Cables enter an outdoor control box through its floor, a 1.5 mm sheet with an opening of 136 × 40 mm. A removable closure is needed under that opening, screwed from inside through four 4.5 mm holes on a 158 × 52 mm pattern. From the opening's centre it carries two M16 × 1.5 cable glands at +16 and +51 mm and a breather drain with the same thread at −39 mm, all on the long centre line. Their hexagons are 19 mm across flats. An aerial's base begins 121 mm from the centre on the + side. Rain and dust must stay out; 30 a year.

The box's own floor is too thin to hold a gland's thread: 1.5 mm is a single turn of M16 × 1.5. A separate plate of 4.76 mm S235 gives three turns, so glands and drain screw straight in and need no nuts inside the box. It also takes the four M4 screws in tapped holes, which keeps loose nuts away from the outside.

At 176 × 70 mm it laps the opening by 20 mm at the ends and 15 mm along the sides, a wide enough land for a bed of sealant. Its end lies 88 mm from the centre, well short of the aerial. The gland holes stand 35 mm apart, so 19 mm hexagons leave room for a spanner. All the outline asks for is a flat laser cut with 6 mm corners; tapping follows, then paint.

The model, in build123d:

```python
"""Gland plate. Bedded in sealant under the floor; it carries the glands and, at the box's lowest point, the drain."""

from build123d import *

T5 = 4.76
GLAND_PLATE = (176, 70)
GLAND_PLATE_AT = (-6, 48)
GLAND_SCREWS = (158, 52)
BOX_DRAIN = -45
GLANDS = (10, 45)
GLAND_TAPS = [(x - GLAND_PLATE_AT[0], 0) for x in (*GLANDS, BOX_DRAIN)]

with BuildPart() as part:
    with BuildSketch():
        RectangleRounded(*GLAND_PLATE, 6)
        with GridLocations(*GLAND_SCREWS, 2, 2):
            Circle(4 / 2, mode=Mode.SUBTRACT)
        with Locations(*GLAND_TAPS):
            Circle(16 / 2, mode=Mode.SUBTRACT)
    extrude(amount=T5)

result = part.part
```
